In a fluorescence scanner this part moves front to back and carries the cross axis with its optical shuttle. Measure from the optical axis at mid-travel (x right, y back) and from the tops of its two carriages (z). These lie at x = ±85, y = 18.5, with M3 threads 3 mm deep at 15 x 10 mm spacing. A 149 mm guide rail goes on top along x, with M3 screws at x = ±20 and ±60, y = 18.5. The shuttle hangs in front, its back at y = 7. The drive nut for y has its axis at x = 85, z = 17, an 8 mm barrel and two holes 13.5 mm apart. The 28 mm cross motor, also 28 mm long, has its axis at y = 16, z = 27, and a wall stands at x = -113. The cross axis's home sensor, 5 mm high, looks forward at the shuttle's tail, which reaches back over the rail to y = 30; its one M3 screw goes in from the front at x = -50, z = 14. Travel is ±33.5 mm, and fixed posts begin at y = 75. Each motor pushes with up to 31 N. 1,500 a year.

The stage joins two carriages, a rail, a nut and a motor in three planes. One 2 mm steel sheet, laser-cut and bent, gives all of them.

The base rests on both carriages and carries the cross rail on four pressed-in M3 nuts. Its front edge is at y = 8.5, 1.5 mm behind the shuttle. Eight screws hold it to the carriages; their threads are only 3 mm deep, so the sheet's thickness and the screw length have to be matched.

The rear edge turns up at y = 38. This flange stiffens the long, narrow base and takes the drive nut and, on a fifth pressed-in M3 nut, the home sensor. At the end of travel it stands 3.5 mm in front of the posts.

At the left the flange turns forward and forms the motor's seat, with its outer face at x = -83. The motor then ends at x = -111, 2 mm from the wall. The seat is 32 mm high, enough for the motor's four screws at 23 mm pitch.

The model, in build123d:

```python
"""Stage. x and y are measured as in the brief; the carriages' tops lie at z = 193.5."""

from build123d import *

SHEET = 2
BASE_T = 3
M3_CLINCH = 4.2
PLATE_Z = 143.5
PELTIER_T = 4
BLOCK_H = 14.5
BLOCK_Z = PLATE_Z + PELTIER_T
BLOCK_TOP = BLOCK_Z + BLOCK_H
FILM_Z = BLOCK_TOP + 5.8
CONTACT_T = 3
FOIL_T = 0.3
BACKING_T = 6.4
SPACER_T = 3
BASE_Z = FILM_Z + CONTACT_T + FOIL_T + BACKING_T + SPACER_T
BASE_TOP = BASE_Z + BASE_T
GUIDE_H = 10
GUIDE_X = 85
GUIDE_Y = 18.5
STAGE_Z = BASE_TOP + GUIDE_H
STAGE_BACK = 38
X_FACE = -83
X_AXIS = (16, BASE_Z + 40)
Y_AXIS_Z = BASE_Z + 30
SHUTTLE_Y = (-17, 7, 30)
X_MOTOR = 28, 28, 23, 2.5, 5, 162, 10, 19, 3, 8, 8, 13.5, 2, 2.5
Y_MOTOR = 28, 28, 23, 2.5, 5, 97, 10, 19, 3, 8, 8, 13.5, 2, 2.5


def grid(dx, dy, nx=2, ny=2, at=(0, 0)):
    return [(at[0] + (i - (nx - 1) / 2) * dx, at[1] + (j - (ny - 1) / 2) * dy) for i in range(nx) for j in range(ny)]


X_GUIDE_SCREWS = grid(40, 0, 4, 1, (0, GUIDE_Y))
STAGE_SCREWS = [p for x in (-GUIDE_X, GUIDE_X) for p in grid(15, 10, at=(x, GUIDE_Y))]
X_HOME = (-50, BASE_Z + 27)


def side_plane(x):
    return Plane.YZ.offset(x)


def level(z):
    return Plane.XY.offset(z)


def front_plane(y):
    return Plane.XZ.offset(-y)


def strip(*points, t=SHEET):
    """Section of a bent sheet: the points run along one face, and the metal lies to their left."""
    face = [Vector(p) for p in points]
    normals = [Vector(0, 0, 1).cross(b - a).normalized() for a, b in zip(face, face[1:])]
    back = [p + (m + n) * (t / (1 + m.dot(n))) for p, m, n in zip(face, [normals[0], *normals], [*normals, normals[-1]])]
    with BuildSketch() as outline:
        Polygon(*face, *back[::-1], align=None)
        for a, b, m, n in zip(face[1:], back[1:], normals, normals[1:]):
            for corner, radius in zip((b, a) if m.cross(n).Z > 0 else (a, b), (t, 2 * t)):
                fillet(outline.vertices().sort_by_distance(corner)[0], radius)
    return outline.sketch


def holes(plane, *sizes, depth=SHEET + 1):
    """Round holes both ways from a plane, as (diameter, places). Tapped holes have the thread's major diameter."""
    return [plane * Pos(p) * Cylinder(d / 2, 2 * depth, mode=Mode.PRIVATE) for d, places in sizes for p in places]


def motor_seat(motor, at):
    return (22.4, [at]), (motor[3] + 0.4, grid(motor[2], motor[2], at=at))


def nut_seat(motor, at, play=0.4):
    return (motor[9] + 0.3, [at]), (motor[3] + play, nut_holes(motor, at))


def nut_holes(motor, at):
    return (grid(motor[11], 0, 2, 1, at) + grid(0, motor[11], 1, 2, at))[:motor[12]]


(y, z), end, front = X_AXIS, GUIDE_X + 14, SHUTTLE_Y[1] + 1.5
with BuildPart() as stage:
    with BuildSketch(side_plane(end)):
        add(strip((front, STAGE_Z), (STAGE_BACK, STAGE_Z), (STAGE_BACK, z + 3)))
    extrude(amount=X_FACE + 8 - end)
    with BuildSketch(level(STAGE_Z)):
        Polygon((-end, front), (0, front), (0, STAGE_BACK - 5), (-end, STAGE_BACK - 5), align=None)
    extrude(amount=SHEET)
    with BuildSketch(level(z - 16)):  # the end of the flange turns forward and carries the motor
        add(strip((X_FACE + 40, STAGE_BACK), (X_FACE, STAGE_BACK), (X_FACE, y - 16)))
    extrude(amount=32)
    add(holes(level(STAGE_Z), (3.4, STAGE_SCREWS), (M3_CLINCH, X_GUIDE_SCREWS)), mode=Mode.SUBTRACT)
    add(holes(front_plane(STAGE_BACK), *nut_seat(Y_MOTOR, (GUIDE_X, Y_AXIS_Z)), (M3_CLINCH, [X_HOME])), mode=Mode.SUBTRACT)
    add(holes(side_plane(X_FACE), *motor_seat(X_MOTOR, X_AXIS)), mode=Mode.SUBTRACT)

result = stage.part
```
